The magnetic trip of a breaker has a rocking armature that needs an upper stop, fixed to the magnet's yoke so that both move together. Positions are (depth behind the front shoulder, height above the load end). The yoke is a steel channel 12.9 mm wide outside, with its underside at height 53.5 and its rear end at depth 36.7. The armature, 15.4 mm wide, ends at depth 36.5 and must rest with its upper face at height 61.5. A light spring holds it there with about 0.25 N; it must leave freely when the yoke attracts it. Through the middle pass a conductor 6.5 mm wide, at heights 55.4 to 56.6, and above it a falling lever 1.5 mm thick. The cavity is 17 mm wide, and a copper strap lies below at height 49.3. The trip unit can reach about 100 °C. Build quantity: 600,000 a year.

A stop of ordinary steel would become part of the magnet and hold the armature up just when it should drop. Annealed 304 stainless is practically non-magnetic, and it can be welded to the yoke.

The part is a stirrup of 0.76 mm strip, blanked and folded. Its floor lies under the yoke and overlaps it by 3.5 mm, which gives room for the welds. The sides rise 0.15 mm clear of the yoke. The middle stays open for the conductor and the falling lever.

Above height 57.3 each side narrows to a post 1.6 mm wide, which stands 0.3 mm behind the armature's end so that the armature can swing past it. At the top a hook reaches forward over the armature by 1 mm, with its underside at height 61.5. The two hooks are 13.2 mm apart, under which the 15.4 mm wide armature rests level.

With 0.25 N to carry, strength does not set the thickness.

The part in OpenSCAD (millimetres):

```openscad
// Armature stop. A non-magnetic stirrup under the yoke. The armature rests under its hooks, so the bimetal carries it along.

$fn = 96;
eps = 0.01;

ROOM = 8.5;
HEAVY = 1.9;
MEDIUM = 1.21;
THIN = 0.76;
LATCH_Z = 61.5;
ARMATURE_END = 36.5;
BIMETAL_Z = 57.2;
BIMETAL_W = 6.5;
JOGGLE = 1.2;

YOKE_Z = BIMETAL_Z - JOGGLE - MEDIUM / 2 - HEAVY;
YOKE_X = BIMETAL_W / 2 + 1.3 + HEAVY;
YOKE_END = ARMATURE_END + 0.2;

web = YOKE_Z - THIN / 2;
leg = YOKE_X + 0.15 + THIN / 2;
top = LATCH_Z + 1.6;
front = YOKE_END - 3.5;
hook = ARMATURE_END - 1;

// A rectangle from x = low to x = high, with its two corners at the low end rounded.
module trough(low, high, half_width, r) {
    hull() {
        for (side = [-1, 1])
            translate([low + r, side * (half_width - r)]) circle(r);
        translate([high - 1, -half_width]) square([1, 2 * half_width]);
    }
}

// The section of a strip of thickness t, bent into a U at inner radius r along its middle line.
module bent(t, r) {
    difference() {
        trough(web - t / 2, top, leg + t / 2, r + t);
        trough(web + t / 2, top + eps, leg - t / 2, r);
    }
}

// The room for the armature, open to the front and above, up to the hooks.
module armature_room(r = 0.4) {
    hull() {
        translate([YOKE_END + 0.1 - r, 57.3 + r]) circle(r);
        polygon([[front - 1, 57.3], [YOKE_END + 0.1, LATCH_Z], [front - 1, LATCH_Z]]);
    }
    translate([front - 1, LATCH_Z - eps])
        square([hook - front + 1, top - LATCH_Z + 2 * eps]);
}

difference() {
    translate([front, 0, 0])
        rotate([90, 0, 90])
            linear_extrude(YOKE_END + 1.7 - front)
                bent(THIN, 0.8);
    translate([0, 0, -ROOM])
        linear_extrude(2 * ROOM)
            armature_room();
}
```
